Eight M6 screws at 14 kN each fasten the thin steel cup of a robot's reducer to its output hub, and on the way they must also clamp the inner ring of the output bearing; this part fills the space between cup and ring. Taking the ring's face as datum, the ring reaches from 50 to 63.8 mm diameter, with a 0.6 mm chamfer at its bore, the hub ends 0.08 mm below it and sends a 25.96 mm pilot up through the middle, and the cup's solid boss, 52 mm across, rests 6.2 mm above. Outside that boss the cup's floor flexes at every turn, and a fixed ring of 69 mm bore surrounds the space. The screws, evenly spaced, and two 5 mm spring pins, opposite each other and each midway between two screws, lie on a 40 mm circle, the joint passes 210 N m at peak in grease, and 1,500 are made a year.

With no sliding faces, the plate needs no hardening: it is turned from C45 and drilled.

Its bore is 26 mm, to sit on the hub's pilot. The outside is 60 mm: it covers the bearing ring over 5 mm and stays 4.5 mm inside the fixed ring. As the hub ends below the ring's face, the plate presses on the bearing ring first; the screws, 5 mm further in, may dish it by 0.08 mm before it rests on the hub. On 712 mm², inside the chamfers, all 112 kN would make 157 MPa.

On the cup's side the plate touches only the 52 mm boss. From there it falls away by 2 mm to the rim, so the flexing floor never rubs on it. The rim is still 4.2 mm thick.

The screw holes are 6.6 mm. The spring pins grip in 5 mm holes and tie cup, plate and hub together should the friction slip.

CAD program (FreeCAD, mm):

```python
"""Clamp plate. The bearing ring's face lies at z = -89, and z counts up toward the cup."""

import math
import FreeCAD as App
import Part
from FreeCAD import Vector

LEAD_IN = 0.5
METRIC = {3: (0.5, 2.5, 3.4, 5.5, 2.5), 4: (0.7, 3.3, 4.5, 7, 3), 5: (0.8, 4.2, 5.5, 8.5, 4), 6: (1, 5, 6.6, 10, 5), 8: (1.25, 6.8, 9, 13, 6)}


def circle(radius, angles, centre=(0, 0)):
    return [(centre[0] + radius * math.cos(math.radians(a)), centre[1] + radius * math.sin(math.radians(a))) for a in angles]


OUTPUT_BEARING = (50, 80, 13)
CUP_Z = -82.8
CUP_BOSS_D = 52
CUP_BORE = 26
CUP_CIRCLE = 20
CUP_TAP = (6, 10.5)
CUP_PIN_SIZE = (5, 20)
CUP_SCREWS, CUP_PINS = circle(CUP_CIRCLE, range(0, 360, 45)), circle(CUP_CIRCLE, (22.5, 202.5))
OUTPUT_BEARING_Z = -102
OUTPUT_BEARING_TOP = OUTPUT_BEARING_Z + OUTPUT_BEARING[2]
CLAMP_D = 60


def contour(*corners):
    """Radius and height round a turned section, from its corners: diameter, height and, where it has one, a chamfer."""
    points = [Vector(c[0] / 2, 0, c[1]) for c in corners]
    out = []
    for k, (corner, here) in enumerate(zip(corners, points)):
        beside = (points[k - 1], points[(k + 1) % len(points)])
        out += [here + (p - here).normalize() * corner[2] for p in beside] if len(corner) > 2 else [here]
    return out


def section(points):
    return Part.Face(Part.makePolygon(points + [points[0]]))


def turn(points):
    return section(points).revolve(Vector(0, 0, 0), Vector(0, 0, 1), 360)


def bored(places, d, above=1):
    """Cylinders that pass right through the plate, one at each place."""
    height = CUP_Z - OUTPUT_BEARING_TOP + 2 * above
    return [Part.makeCylinder(d / 2, height, Vector(x, y, OUTPUT_BEARING_TOP - above)) for x, y in places]


def clamp_plate_contour():
    """Its rim clamps the bearing's inner ring, and falls away from the flexspline's diaphragm; two spring pins pass through it."""
    return contour((CUP_BORE, OUTPUT_BEARING_TOP, LEAD_IN), (CLAMP_D, OUTPUT_BEARING_TOP, 0.3), (CLAMP_D, CUP_Z - 2), (CUP_BOSS_D, CUP_Z), (CUP_BORE, CUP_Z))


plate = turn(clamp_plate_contour())
plate = plate.cut(bored(CUP_SCREWS, METRIC[CUP_TAP[0]][2]))
plate = plate.cut(bored(CUP_PINS, CUP_PIN_SIZE[0]))

result = plate
Part.show(result)
```
